- Closes the tail of an outdoor sweeping robot. 200 a year; sun, rain, -10 to 45 °C.
- Datum: floor, centre plane, and the seam with the side panels. Sizes are given as left/right of centre and height, in mm.
- At the seam: half width 484 at height 382, falling straight to 445 at 982; roof about 910 high in the middle.
- Frame tabs inside, 13 behind the seam: heights 505 and 700 on each wall, and under the roof 385 out.
- Tail face, 160 behind the seam, 22 mm necks: stop button 0/835; display right 250/730, with a 7.6 mm peg 30 above; sensors 0/482 and 395/520 each side.
- Charging contacts left 270/500, M5 at 150 x 44, 22 mm neck. Isolator left 270/584, M5 at 56 x 56, 48 mm body. A steel bracket behind carries both.
- Fan duct, 90 wide with 2 mm walls, ends at left 74, heights 610 to 682.
- A hopper, 648 wide and 423 high, rolls out below.

At 200 a year a cover almost a metre wide suits vacuum forming: one tool, 3 mm ASA coloured right through, which stands sunlight without paint. The 3 mm are the formed wall. The draw stretches about 0.47 m² of sheet to about 0.9 m², with the underside that is trimmed off, so the sheet starts 6 mm thick to leave 3 mm on average. It is drawn rearward. The sides close in by 7 mm over the 160 mm depth, about 2.5 degrees, so it leaves the tool.

All openings are in the flat tail face and are routed after forming. Five necks get 22.3 mm holes, the contacts' neck 25 mm. The M5 screws of contacts and isolator pass through 8 mm holes into the steel bracket. ASA grows about 1 mm at the outermost of them over 30 degrees, and the holes give 1.5 mm.

The hopper's doorway is 688 mm wide and open at the bottom, and its top edge lies at height 442, which leaves about 20 mm round the hopper. There are six slots, 150 x 10 mm. Four lie across the duct's opening and free 34 of its 58 cm²; the lowest and the highest pass just below and above it.

No hole is made for the frame tabs; nuts are bonded inside, and no screw shows there.

The part in CadQuery (millimetres):

```python
"""Rear cover. x runs to the robot's left, y to its rear, z up from the floor; the seam with the side panels is at y = 590.
The whole upper body is built first, and the tail is cut from it."""

import math
import cadquery as cq

SKIN = 3  # wall of the vacuum-formed panels
SEAM = 1.2
FRONT_SEAM_Y, REAR_SEAM_Y = -395, 590  # the side panels lie between them
WAIST_Z = 382
EAVES_Z = 982
WAIST_X, EAVES_X, TAIL_Y = 484, 445, 750
CREASE_R, FLANK_Y = 14, (FRONT_SEAM_Y + SEAM / 2, REAR_SEAM_Y - SEAM / 2)
WAIST_PLAN = [(150, -655, 600), (464, -622, 170), (WAIST_X - 1, -440, 600), *((WAIST_X, y, 0) for y in FLANK_Y), (477, TAIL_Y, 50)]
EAVES_PLAN = [(150, -555, 600), (424, -530, 45), (EAVES_X - 1, -440, 300), *((EAVES_X, y, 0) for y in FLANK_Y), (438, TAIL_Y, 50)]
SHOULDER_X = 450
ROOF_ROWS = [
    (-716, 365, 150, -710, 365, -672, 360),
    (-654, 473, 166, -646, 475, -590, 465),
    (-596, 579, 184, -582, 581, -512, 565),
    (-502, 693, 215, -494, 687, -440, 657),
    (-376, 788, 252, -372, 781, -348, 735),
    (-200, 871, 282, -196, 861, -184, 794),
    (30, 908, 298, 30, 893, 30, 819),
    (300, 920, 300, 300, 903, 300, 822),
    (570, 912, 300, 570, 893, 570, 802),
    (830, 872, 300, 830, 852, 830, 776),
]
RIDGE_FROM, RIDGE_W, RIDGE_H = 26, 44, 7  # the soft step outside the trim line
CHEEK = [(415, -500, 590), (412, -570, 430), (290, -634, 440)]  # flat facet on each front corner
REAR_DECK_Z = 440
PANEL_HOLE = 22.3  # IEC 60947-5-1, 22 mm
GROMMET_HOLE = 25
HOPPER_W = 648
VENT_L, VENT_H, VENT_X, VENT_Z, VENT_PITCH, VENTS = 150, 10, 75, 600, 17, 6
STOP_AT, ISOLATOR_AT, CHARGER_AT, DISPLAY_AT, REAR_SONAR, MIDDLE_SONAR = (0, 835), (270, 584), (270, 500), (-250, 730), (395, 520), (0, 482)
CHARGER_PITCH = (150, 44)
ISOLATOR_PITCH = 56
ISOLATOR_D = 48
DISPLAY_PEG = 30
TAIL_HOLE = 8
SIDES = (-1, 1)  # right, left
FAR = 1500


def outline(corners, z):
    """Lines and tangent arcs through corners."""
    spots, ends, edges = [cq.Vector(x, y, z) for x, y, _ in corners], [], []
    for k, (p, corner) in enumerate(zip(spots, corners)):
        r = corner[2]
        if not r:
            ends.append((p, None, p))
            continue
        a, b = (spots[k - 1] - p).normalized(), (spots[(k + 1) % len(spots)] - p).normalized()
        half = a.getAngle(b) / 2
        run = r / math.tan(half)
        ends.append((p + a * run, p + (a + b).normalized() * (r / math.sin(half) - r), p + b * run))
    for k, (a, middle, b) in enumerate(ends):
        if middle is not None:
            edges.append(cq.Edge.makeThreePointArc(a, middle, b))
        edges.append(cq.Edge.makeLine(b, ends[(k + 1) % len(ends)][0]))
    return cq.Wire.assembleEdges(edges)


def inset(corners, d):
    """The corners moved in by d."""
    spots, out = [cq.Vector(x, y, 0) for x, y, _ in corners], []
    for k, (p, corner) in enumerate(zip(spots, corners)):
        a, b = (p - spots[k - 1]).normalized(), (spots[(k + 1) % len(spots)] - p).normalized()
        q = p + cq.Vector(-a.y - b.y, a.x + b.x, 0) * (d / (1 + a.dot(b)))
        out.append((q.x, q.y, corner[2] - d if corner[2] else 0))
    return out


def paired(half):
    """A symmetric outline from its half at positive u."""
    return [*half, *((-c[0], *c[1:]) for c in reversed(half))]


def grid(w, h, u=0, v=0):
    return [(u + a * w / 2, v + b * h / 2) for a, b in ((-1, -1), (1, -1), (1, 1), (-1, 1))]


def is_flat(face):
    """Whether a face has four straight sides in one plane."""
    if any(e.Length() > (e.startPoint() - e.endPoint()).Length + 1e-6 for e in face.Edges()):
        return False
    a, b, c, d = (v.Center() for v in face.Vertices())
    return abs((b - a).cross(c - a).normalized().dot(d - a)) < 1e-5


def tapered(lower, upper):
    """A solid with straight sides between two outlines."""
    faces = []
    for face in cq.Solid.makeLoft([lower, upper], True).Faces():
        if is_flat(face):
            sides = [cq.Edge.makeLine(e.startPoint(), e.endPoint()) for e in face.Edges()]
            face = cq.Face.makeFromWires(cq.Wire.assembleEdges(sides))
        faces.append(face)
    return cq.Solid.makeSolid(cq.Shell.makeShell(faces))


def make_roof_poles():
    poles = list(ROOF_ROWS)
    for _ in range(20):
        for k in range(1, len(poles) - 1):
            poles[k] = [(6 * p - a - b) / 4 for p, a, b in zip(ROOF_ROWS[k], poles[k - 1], poles[k + 1])]
    return [[2 * a - b for a, b in zip(*poles[:2])], *poles, [2 * b - a for a, b in zip(*poles[-2:])]]


ROOF_POLES = make_roof_poles()


def roof_row(s):
    """The row at s on a cubic spline through ROOF_ROWS."""
    k = max(0, min(int(s), len(ROOF_ROWS) - 2))
    t = s - k
    weights = ((1 - t) ** 3, 3 * t**3 - 6 * t * t + 4, 3 * t * (1 + t - t * t) + 1, t**3)
    return [sum(w * v for w, v in zip(weights, column)) / 6 for column in zip(*ROOF_POLES[k : k + 4])]


def ease(t):
    t = min(max(t, 0), 1)
    return t * t * (3 - 2 * t)


def roof_point(s, x):
    yc, zc, xt, yt, zt, ys, zs = roof_row(s)
    centre, trim = cq.Vector(0, yc, zc), cq.Vector(0, yt, zt)
    ahead = roof_row(s + 0.01)
    inward = cq.Vector(0, ahead[1] - zc, yc - ahead[0]).normalized()

    def arch(a):
        return centre + (trim - centre) * (a / xt) ** 2 + inward * (RIDGE_H * ease((a - xt - RIDGE_FROM) / RIDGE_W))

    def fall(a):
        return math.log1p(math.exp((a - xt - RIDGE_FROM) / 16))

    return cq.Vector(x, 0, 0) + arch(abs(x)) + (cq.Vector(0, ys, zs) - arch(SHOULDER_X)) * (fall(abs(x)) / fall(SHOULDER_X))


def lifted(s, x, height):
    """The point of the roof, moved out along its normal."""
    a = abs(x)
    along = roof_point(s + 0.01, a) - roof_point(s - 0.01, a)
    normal = (roof_point(s, a + 1) - roof_point(s, a - 1)).cross(along).normalized()
    p = roof_point(s, a) + normal * height
    return cq.Vector(-p.x if x < 0 else p.x, p.y, p.z)


def roof(depth):
    """All that lies under the roof, depth below its skin."""

    def spread(xt):
        half = [xt * f for f in (0, 0.3, 0.58, 0.8)] + [xt + d for d in (-12, 14, 36, 58, 82)] + [xt + 82 + (440 - xt) * f for f in (0.18, 0.42, 0.7, 1)]
        return [-x for x in half[:0:-1]] + half

    steps = spread(ROOF_ROWS[4][2])
    sections = []
    for s in [k / 2 for k in range(19)]:
        points = [lifted(s, x, -depth) for x in spread(roof_row(s)[2])]
        sections.append(cq.Wire.assembleEdges([cq.Edge.makeSpline(points, parameters=steps)]))
    skin = cq.Solid.makeLoft(sections).Faces()[0]
    under = cq.Solid.extrudeLinear(skin, cq.Vector(0, 300, -1000))
    return cq.Solid.makeSolid(under.Shells()[0])


def walls(depth):
    waist, eaves = inset(paired(WAIST_PLAN), depth), inset(paired(EAVES_PLAN), depth)
    under = 0.04
    hem = [[a + (a - b) * under for a, b in zip(p, q)] for p, q in zip(waist, eaves)]
    return tapered(outline(hem, WAIST_Z - (EAVES_Z - WAIST_Z) * under), outline(eaves, EAVES_Z))


def hull(depth):
    """The upper body as one solid, depth below its skin."""
    body = cq.Workplane(obj=walls(depth)).intersect(cq.Workplane(obj=roof(depth)))
    body = body.faces(">Z").edges().fillet(CREASE_R - depth)
    for side in SIDES:
        a, b, c = (cq.Vector(side * x, y, z) for x, y, z in CHEEK)
        facet = cq.Plane(a, None, (c - a).cross(b - a) * side)
        body = body.cut(cq.Workplane(facet).workplane(offset=-depth).rect(700, 700).extrude(100))
    return body


def shell():
    below_waist = cq.Workplane("XY", origin=(0, 0, WAIST_Z - 100)).box(FAR, 2 * FAR, 100, centered=(True, True, False))
    return hull(0).cut(below_waist).cut(hull(SKIN))


def rear_cover_cuts():
    """The hopper's doorway and the fan's exhaust slots"""
    tail = cq.Workplane("XZ", origin=(0, TAIL_Y, 0))
    doorway = tail.center(0, REAR_DECK_Z - 148).box(HOPPER_W + 40, 300, 40).edges("|Y").fillet(25)
    vents = [
        cq.Workplane("XZ", origin=(VENT_X, TAIL_Y, VENT_Z + k * VENT_PITCH)).box(VENT_L, VENT_H, 40).edges("|Y").fillet(4)
        for k in range(VENTS)
    ]
    return [doorway, *vents]


REAR_HOLES = [MIDDLE_SONAR, STOP_AT, DISPLAY_AT, *paired([REAR_SONAR])]
TAIL_SCREWS = grid(*CHARGER_PITCH, *CHARGER_AT) + grid(ISOLATOR_PITCH, ISOLATOR_PITCH, *ISOLATOR_AT)
REAR_DRILLING = [(REAR_HOLES, PANEL_HOLE), ([CHARGER_AT], GROMMET_HOLE), ([ISOLATOR_AT], ISOLATOR_D + 2), ([*TAIL_SCREWS, (DISPLAY_AT[0], DISPLAY_AT[1] + DISPLAY_PEG)], TAIL_HOLE)]


def make_rear_cover():
    behind_seam = cq.Workplane("XY", origin=(0, REAR_SEAM_Y, 0)).box(FAR, 400, 2 * FAR, centered=(True, False, True))
    panel = shell().intersect(behind_seam)
    for cut in rear_cover_cuts():
        panel = panel.cut(cut)
    for spots, d in REAR_DRILLING:
        panel = panel.cut(cq.Workplane("XZ", origin=(0, TAIL_Y + 20, 0)).pushPoints(spots).circle(d / 2).extrude(40))
    return panel


result = make_rear_cover()
```
